- Joins the left and right track frames of a tracked wheelchair. Three per chair, 900 a year.
- Datum: the chair's centreline. Each track frame has two 6 mm plates, at 363–369 and 457–463 mm to either side. Two of the tubes pass through these plates, whose openings are cut to suit.
- The third is welded under the rear frame legs, at 363–383 and 443–463 mm, and crosses two plates at 84–90 mm.
- Height for the lower two: between 80 mm above the ground and the battery tray's underside at 114 mm.
- Worst load: 6,200 N down on the front one, shared by two lugs centred 16 mm either side of its middle. Over the middle 419 mm, a second tube of the same section is welded alongside and takes half.
- Outdoors, hosed down.

Bending across a 726 mm gap decides this part. Half of 6,200 N, on two lugs and with the ends taken as free, gives 1,550 × 347 = 538 N m.

A 25 mm square tube fits the height under the tray and leaves 89 mm to the ground. With a 3 mm wall its section modulus is 1,564 mm³, so the stress is 344 MPa, close to the 355 MPa of S355. The welds to two plates at each end relieve the middle, but a load test must confirm it. On the same count a 2 mm wall would reach 438 MPa.

The tube is sawn to 926 mm, so both ends finish flush with the outermost plates and legs. It has no holes or bends, so one cut length serves all three places.

The model, in FreeCAD:

```python
"""Cross tube."""

import FreeCAD as App
import Part
from FreeCAD import Vector

CROSS_TUBE = (25, 3)
TRACK_X = 413
FRAME_U = 50
CROSS_LENGTH = 2 * (TRACK_X + FRAME_U)


def rounded_bar(side, radius, start, end):
    bar = Part.makeBox(end - start, side, side, Vector(start, -side / 2, -side / 2))
    middle = (start + end) / 2
    long_edges = [e for e in bar.Edges if abs(e.CenterOfMass.x - middle) < 1e-6]
    return bar.makeFillet(radius, long_edges)


side, wall = CROSS_TUBE
start = -CROSS_LENGTH / 2
end = CROSS_LENGTH / 2

outer = rounded_bar(side, 1.5 * wall, start, end)
inner = rounded_bar(side - 2 * wall, 0.5 * wall, start, end)

result = outer.cut(inner)
Part.show(result)
```
